- A cross member inside the hollow sheet door of a vacuum oven. It ties the 1 mm front skin to the 0.6 mm inner panel and anchors the rods that carry the floating window pane.
- Datum: the skin's inner face, and the door's vertical centre line (x = 0). The inner panel's front face lies 49.4 mm behind the skin.
- On one level line it must offer threads through the panel: M5 for rods at x = ±154, M4 for the panel's screws at x = ±192.
- Each rod pushes forward with 18.6 N and may carry 15 N of the pane's weight, 36 mm behind the panel.
- Room: 420 mm between the door's side walls; 16 mm from the line on the side away from the window, 26 mm toward it.
- Two a door, 800 a year.

Skin and panel are both thin, and stiff only if something holds them apart. A channel does that: its web spans the full 49.4 mm, and a 22 mm flange lies flat on each sheet. It is laser cut and folded from 1 mm DC01, which spot welds to the skin.

The rear flange carries the threads. An M5 thread has a pitch of 0.8 mm, so the 0.6 mm panel couldn't hold one turn, and 1 mm hardly more. Clinch nuts give the depth: 6.4 mm holes for M5 at the rods, 5.4 mm for M4 at the panel's screws. All four lie on the flange's middle line, clear of the bend.

Both flanges turn the same way, which leaves a 47 mm opening for the welding arm. At 410 mm long the channel has 5 mm to spare at each end, and with 11 mm either side of the line it stays within its room. It is powder coated with the door's shell, with the threads masked.

The model, in CadQuery:

```python
"""Stiffener."""

import cadquery as cq

SIDES = (-1, 1)
CLINCH_HOLE = {3: 4.2, 4: 5.4, 5: 6.4, 6: 8.7}
SKIN_T = 1
DOOR_Y = -56
DOOR_GAP = 5
DOOR_IN = DOOR_Y + SKIN_T
INNER_PANEL_T = 0.6
INNER_PANEL_Y = -DOOR_GAP - INNER_PANEL_T
STIFFENER_L, STIFFENER_FLANGE, DOOR_SCREW_XS = 410, 22, (-192, 192)
ROD_X = 154

deep = INNER_PANEL_Y - DOOR_IN

inside = (
    cq.Workplane("XY")
    .box(STIFFENER_L, deep - 2 * SKIN_T, STIFFENER_FLANGE, centered=(True, False, True))
    .edges("|X and >Z")
    .fillet(SKIN_T)
    .translate((0, SKIN_T, -SKIN_T))
)

result = (
    cq.Workplane("XY")
    .box(STIFFENER_L, deep, STIFFENER_FLANGE, centered=(True, False, True))
    .edges("|X and >Z")
    .fillet(2 * SKIN_T)
    .cut(inside)
    .copyWorkplane(cq.Workplane("XZ", origin=(0, deep, 0)))
    .pushPoints([(s * ROD_X, 0) for s in SIDES])
    .circle(CLINCH_HOLE[5] / 2)
    .cutBlind(SKIN_T)
    .copyWorkplane(cq.Workplane("XZ", origin=(0, deep, 0)))
    .pushPoints([(x, 0) for x in DOOR_SCREW_XS])
    .circle(CLINCH_HOLE[4] / 2)
    .cutBlind(SKIN_T)
)
```
